Carry mixed water from the middle of a basin faucet over to the bowl. The foot stands in a vertical socket, 16 mm bore and 20 deep, whose mouth is 50 mm above the deck. Measured forward from that socket's axis, the bowl's opening runs from about 57 to 383 and its drain is at 220. The outlet fitting has a 16 mm socket 8 deep and, with its aerator, reaches 8.5 mm below the end of this piece; a jug needs 160 mm between the aerator and deck level. People grab the top and pull sideways with 150 N. It holds 8.6 bar, is in full view, and 10,000 are made a year.

A single bent tube does it without a joint between its ends. Stock 5/8 inch tube, 15.9 outside, fits the 16 mm sockets with room for solder.

A 180 degree bend at 90 mm radius reaches 180 forward, well inside the bowl and 40 short of the drain. The straight leg is 177 long, and 9 mm at the other end stays straight for the outlet's socket. That puts the aerator 189 above the deck.

The sideways pull sets the wall. At the socket's mouth, 150 N x 247 mm = 37,050 N·mm. With a 1.6 mm wall the section modulus is 233 mm³, so the stress is 159 MPa, or about 167 with the twist from pulling 90 mm in front of the foot. Drawn C260 brass carries that but soft-annealed brass would not, so the foot must be joined with soft solder, not at brazing heat. Pressure adds only about 4 MPa.

C260 is ductile enough for the bend, which stretches its outside by about 9%. The tube is buffed and chromed.

The part in CadQuery (millimetres):

```python
"""Spout. The origin is the end of the foot, on the socket's axis and 30 mm above the deck; +X points forward.

SPOUT_RISE and SPOUT_FOOT count from the underside of the faucet's base, 1.6 mm above the deck.
"""

import cadquery as cq

SPOUT_D, SPOUT_R, SPOUT_RISE, SPOUT_DROP = 15.875, 90, 205, 9  # 5/8 inch tube
SPOUT_WALL = 1.6
SPOUT_FOOT = 28
d = SPOUT_D
wall = SPOUT_WALL
first = SPOUT_RISE - SPOUT_FOOT
radius = SPOUT_R
last = SPOUT_DROP

path = (
    cq.Workplane("XZ")
    .moveTo(0, 0)
    .lineTo(0, first)
    .threePointArc((radius, first + radius), (2 * radius, first))
    .lineTo(2 * radius, first - last)
)

tube = cq.Workplane("XY").circle(d / 2).circle(d / 2 - wall).sweep(path)

result = tube
```
